When a robot backs up to its charging post, this piece carries 4 A from a flat pad on the post into the robot. It is held on a plastic seat by two M3 screws, 9 mm apart in line; measured from the upper one, the seat ends 15 mm lower and the post's pad first meets the piece about 62 mm lower; the seat leans 7 degrees to the pad, with its lower end nearer, and is turned 3 degrees sideways, with the side away from the ribs nearer. Ribs, whose near faces lie 13 mm to one side of its centre line, halt the post there 8.4 mm out from the seat's plane, and by then the contact should press with at least 5 N. It docks several times a day indoors; the yearly need is 200.

A spring leaf can be both conductor and spring, with no joint between them. Phosphor bronze strip does both, and is laser cut and bent without a tool of its own.

The leaf is 0.8 mm thick and 14 mm wide, which clears the rib by a little over 5 mm at the crest, where the seat's sideways turn brings it nearest. It rises from its flat root to a crest 12.4 mm out, so the post pushes it in by 4 mm before the ribs take over. From the end of the root to the crest's lower edge, where the pad lands, is 46 mm: 3 × 110,000 × 0.6 × 4 / 46³ gives about 8 N. The bending stress is 8 × 46 / 1.5 = 245 MPa, so the strip must be spring hard.

The crest is a 10 mm flat, which the leaf's bending turns nearly square to the pad along its length. Across its width it stays up to 3 degrees off, so it touches on the edge away from the ribs. The resistance there depends on the force and hardly on the area, so 4 A still passes. Its end turns back inward, so that it can't hook on the post or on clothing that brushes past. It still stands 8.6 mm out from the seat's plane and is open below, so a lace that gets behind it can catch; a leaf that has been pulled out of shape must be replaced.

The model, in build123d:

```python
"""Dock contact. The origin is on the seat at the upper screw; x runs down the leaf, and z out to the post."""

from build123d import *

CONTACT_T = 0.8
CONTACT_W = 14
CONTACT_SCREWS = (0, 9)
CONTACT_ROOT, CONTACT_CREST, CONTACT_TIP = (-6, 16), (52, 62, 12), (68, 9)  # along the leaf, and from the seat to the strip's middle
CLEAR = {2.2: 2.6, 2.9: 3.3, 3: 3.4, 4: 4.5, 5: 5.5, 6: 6.6}  # ISO 273, medium


def bent(points, thickness, radius, plane):
    """The section of bent sheet whose middle runs through points."""
    with BuildSketch(plane) as profile:
        with BuildLine():
            FilletPolyline(*points, radius=radius + thickness / 2)
        trace(line_width=thickness)
    return profile.sketch


*crest, height = CONTACT_CREST
with BuildPart() as contact:
    extrude(bent([*[(x, CONTACT_T / 2) for x in CONTACT_ROOT], *[(x, height) for x in crest], CONTACT_TIP], CONTACT_T, 2, Plane.XZ), amount=CONTACT_W / 2, both=True)
    with Locations(*[(x, 0) for x in CONTACT_SCREWS]):
        Cylinder(CLEAR[3] / 2, 4, mode=Mode.SUBTRACT)

result = contact.part
```
